A transformer coil has a cooling gap between its inner and outer winding, front and back. This part holds the gap open. Each gap has two, and a transformer has twelve, so we need 6,000 a year.

Datum: y = 0 on the inner winding's face; x = 0 on the coil's centreline.

- The outer winding's paper barrier lies at y 10 and is wound tight over the sticks.
- The sticks stand upright at x ±22 and support the full coil height of 166 mm.
- The winding's face is flat only to x ±28. A sleeved wire occupies the front gap up to x 13.
- Air rises through the gap and should be hindered as little as possible.

It touches the windings, so it must insulate. Expect about 120 °C, and a varnish dip and bake.

The section is the same over the whole length, so the stick is sawn from a pultruded glass-fibre profile. It insulates, and its fibres run lengthwise.

It is 166 mm long and 10 mm deep, to fill the gap exactly. The two heads are 8 mm wide and spread the pressure of the outer winding over the wire and the paper. They reach from x 18 to 26, on the flat of the winding and 5 mm clear of the wire. Between them the stick narrows to a 4 mm waist. That cuts its section from 80 to 64 mm² and leaves more room for air. The flanks slope at 45° from head to waist, so the head edges are backed up.

The part in CadQuery (millimetres):

```python
"""Duct stick, upright along z and centred on the origin, which lies at x = 22 or -22, y = 5 from the brief's datum."""

import cadquery as cq

COIL_H = 166
DUCT = 10
STICK_W = 8
STICK_WAIST = 4
STICK_HEAD = 2


def dog_bone():
    head, waist, top = STICK_W / 2, STICK_WAIST / 2, DUCT / 2
    quarter = [(waist, top - STICK_HEAD - (head - waist)), (head, top - STICK_HEAD), (head, top)]
    half = [(x, -y) for x, y in reversed(quarter)] + quarter
    return half + [(-x, -y) for x, y in half]


stick = (
    cq.Workplane("XY")
    .workplane(offset=-COIL_H / 2)
    .polyline(dog_bone())
    .close()
    .extrude(COIL_H)
)

result = stick
```
